Each strap of a thigh cuff closes with a side-release buckle. This part ties the buckle's socket to the cuff's stiff inner shell.

- Datum: the socket's bar. The bar is 3.2 mm thick and takes 25 mm webbing.
- The shell has a sleeve nut, 6 mm across, 22 mm from the bar. An M4 screw with a 10 mm head clamps this part there. The screw and nut allow about 3 mm of part thickness on the 4 mm shell.
- The socket must be free to tilt on its bar, because the strap leaves the shell at 29 to 35 degrees.
- Pull: up to 155 N in a fault, and far less at each stride.
- Sweat and frequent buckling.
- Twenty a year, four on each product.

The socket has to tilt, so a soft fold does the work of a hinge. I take 25 mm webbing, 1.5 mm thick, fold it round the bar and stitch it to itself. The two layers meet 15 mm from the bar, which leaves the fold loose enough for the socket to turn.

Both layers then run on together under the screw. They are about 3 mm thick there, which the screw and nut can take. One 6.2 mm hole passes through both, 22 mm from the bar, and the webbing continues 12.5 mm beyond it so that the hole cannot tear out at the end.

At the hole the section is 2 × (25 − 6.2) × 1.5 = 56 mm², so 155 N makes under 3 MPa. A piece takes about 82 mm of webbing. It is cut hot, which seals the ends against fraying.

The model, in build123d:

```python
"""Strap loop. It lies on the shell's outer face at z = 0; the buckle's bar is at y = 0, its middle about 4.6 mm above that face."""

import collections
import math
from build123d import *

WALL = 4  # plastic shells
WEBBING = 1.5
PLY = WEBBING + 0.05  # from one layer of webbing to the next
STRAP_END = 12.5
LOOP_REACH, LOOP_DIP = 22, 15  # from the buckle's bar to the screw, and to where both layers meet
NUT_HOLE = 6.2
Buckle = collections.namedtuple("Buckle", "web width height length socket slot bar wall ring eye loop")  # eye: from its end to the middle of its loop
STRAP_BUCKLE = Buckle(25, 31, 8, 49, 31, 3.5, 3.2, 1.4, 6, 1, 3.1)


def pierce(places, diameter):
    """Holes through a wall, square to it, as a list of tools, one for each place."""
    return [place * Solid.make_cylinder(diameter / 2, 4 * WALL, Plane.XY.offset(-1.5 * WALL)) for place in places]


def legs(pulleys):
    """The line's stretches as (start, heading, length, turn)."""
    found = []
    for (here, radius), (there, next_radius) in zip(pulleys, pulleys[1:]):
        run = math.sqrt(max(0, (there - here).length ** 2 - (next_radius - radius) ** 2))
        angle = math.atan2((there - here).Y, (there - here).X) - math.atan2(next_radius - radius, run)
        if radius:
            turn = math.copysign(math.copysign(1, radius) * (angle - last) % math.tau, radius)
            found.append((here + polar(radius, last - math.pi / 2), polar(1, last), radius * turn, turn))
        if run > 0.01:
            found.append((here + polar(radius, angle - math.pi / 2), polar(1, angle), run, 0))
        last = angle
    return found


def polar(length, angle):
    return Vector(math.cos(angle), math.sin(angle)) * length


LOOP_MID = STRAP_BUCKLE.loop + WEBBING / 2


def loop_pulleys(length, between):
    """Folded round a socket's bar at y = 0, with so much room between its layers."""
    under, over = WEBBING / 2, 1.5 * WEBBING + between
    return [(Vector(length, under), 0), (Vector(0, under + LOOP_MID), -LOOP_MID), (Vector(LOOP_DIP, over + LOOP_MID), LOOP_MID), (Vector(length, over), 0)]


def strap_loop_pulleys():
    return loop_pulleys(LOOP_REACH + STRAP_END, PLY - WEBBING)


pulleys = strap_loop_pulleys()
width = STRAP_BUCKLE.web
holes = [Pos(0, LOOP_REACH)]
thickness = WEBBING
round_end = False

point, heading = legs(pulleys)[0][:2]
with BuildPart() as strap:
    with BuildSketch(Plane.YZ):
        with BuildLine():
            for *_, length, turn in legs(pulleys):
                edge = JernArc(point, heading, length / abs(turn), math.degrees(turn)) if turn else Line(point, point + heading * length)
                point, heading = edge @ 1, edge % 1
        trace(line_width=thickness)
    extrude(amount=width / 2, both=True)
    if round_end:  # not used here: this loop's ends are square
        with BuildSketch():
            Rectangle(2 * width, width, align=(Align.CENTER, Align.MAX))
            Circle(width / 2, mode=Mode.SUBTRACT)
        extrude(amount=2 * WALL, mode=Mode.SUBTRACT)
    for hole in pierce(holes, NUT_HOLE):
        add(hole, mode=Mode.SUBTRACT)

result = strap.part
```
